- Holds pens up to 200 mm long, and the box's key, in a writing box. The user lifts it out often, with nothing to grip but the tray itself.
- It drops into a compartment 260 mm long and 50 mm wide, with upright walls on all four sides.
- It rests on two bearers, each 9 mm wide and 22 mm high, fixed across the compartment. Their outer faces are 89.5 mm either side of its middle.
- The space above the compartment's floor is 45.5 mm high at the lowest place.
- A button that stands 5 mm above the floor between the bearers must stay untouched.
- Load: pens, the key and the push of a finger.
- Humidity goes from 35 to 65%, and the tray must not jam. Inky nibs lie in it.
- Yearly need: 200.

With no room for fingers beside it, the tray has to lift itself. It is 259 mm long, so each end reaches 40 mm past its bearer. Press one end and the other rises. While it tips, its longest reach is the diagonal, √(259² + 16²) = 259.5 mm, which still passes in 260 mm.

It is 49 mm wide, with 0.5 mm free at each side for swelling, and 16 mm high, so its top is 38 mm above the floor. The hollow is 41 mm wide and 12 mm deep, with 10 mm coves along both sides so that a finger can roll a pen up and out. Walls and floor are 4 mm.

The hollow runs out at both ends, where the compartment's walls close it. The tray is therefore one section throughout: mahogany moulded in long lengths and sawn off. It is finished with oil, which is easily renewed after ink stains.

CAD program (FreeCAD, mm):

```python
"""Pen tray."""

import FreeCAD as App
import Part
from FreeCAD import Vector

PLAY = 0.5
PEN_ROW = 50
DIVIDER = 4
DIVIDER_X = (-166, 98, 166)
LOOSE_W = PEN_ROW - 2 * PLAY
TRAY_L = DIVIDER_X[1] - DIVIDER_X[0] - DIVIDER - 2 * PLAY
TRAY_H = 16
TRAY_WALL = 4
COVE_R = 10

trough_w = LOOSE_W - 2 * TRAY_WALL
trough = Part.makeBox(
    TRAY_L, trough_w, TRAY_H, Vector(-TRAY_L / 2, -trough_w / 2, TRAY_WALL)
)
# the two long bottom edges
cove_edges = [
    e
    for e in trough.Edges
    if abs(e.CenterOfMass.x) < 0.001 and abs(e.CenterOfMass.z - TRAY_WALL) < 0.001
]
trough = trough.makeFillet(COVE_R, cove_edges)

tray = Part.makeBox(TRAY_L, LOOSE_W, TRAY_H, Vector(-TRAY_L / 2, -LOOSE_W / 2, 0))
result = tray.cut(trough)
Part.show(result)
```
